To find a robot axis's zero, a hand-held probe pushes a small pin into a notch on the moving flange; a spring then lifts it clear again. Design that pin. Measured along its axis from the seat of its holder, positive outward, it slides in a 4 mm bore from −9 to 2. A coil spring of 5 mm inside diameter stands on the floor at 2 and pushes on a bought retaining washer for a 3.2 mm groove, 0.6 thick, which rests against a cap's underside at 14. The cap has a 4.2 mm hole and ends at 20, where the probe sits. The hardened notch, a 120° vee 1.5 deep, lies in a face at −12, sunk 0.18 below the flange's round rim, which turns past at −11.82. The pin must never touch that rim while the axis turns. Quantity: 400 a year.

At rest the tip stands at −11, 1 mm clear of the notch's face and 0.82 mm clear of the turning rim. The other end reaches 21, 1 mm proud of the cap, so the probe finds it. That makes the pin 32 mm long.

It is 3.96 mm thick, which leaves 0.04 of play in the bore. The tip is a 90° cone with a 0.8 mm flat. Since the cone is steeper than the 120° notch, the flat's edge meets both flanks and centres itself, after a stroke of 1 + 1.5 − 0.4 × tan 30° = 2.27 mm.

The groove for the washer is 0.65 wide and ends at 14, so the washer stops on the cap and sets the rest position.

I turn the pin from 420 stainless, harden it because the tip rubs on a hardened notch, and grind it to size for the sliding fit.

The model, in CadQuery:

```python
"""Short gauge pin."""

import cadquery as cq

SLIP = 0.04
SHORT_REACH = 12
GAUGE_GAP = 1


def turned(profile):
    """A solid of revolution about z, through (radius, z)."""
    return cq.Workplane("XZ").polyline(profile).close().revolve(360, (0, 0), (0, 1))


def relief(root, z0, z1):
    return turned([(root / 2, z0), (root, z0), (root, z1), (root / 2, z1)])


GAUGE_BORE = 4
GAUGE_TOP = 18
CLIP_Z = (13.4, 14)
PIN_GROOVE, PIN_TIP = (3.2, CLIP_Z[0] - 0.05, CLIP_Z[1]), 0.4


def gauge_pin_profile(reach, d=GAUGE_BORE - SLIP):
    r, tip, top = d / 2, GAUGE_GAP - reach, GAUGE_TOP + 3
    return [(PIN_TIP, tip), (r, tip + r - PIN_TIP), (r, top - 0.4), (r - 0.4, top), (0, top), (0, tip)]


def gauge_pin(reach):
    return turned(gauge_pin_profile(reach)).cut(relief(*PIN_GROOVE))


result = gauge_pin(SHORT_REACH)
```
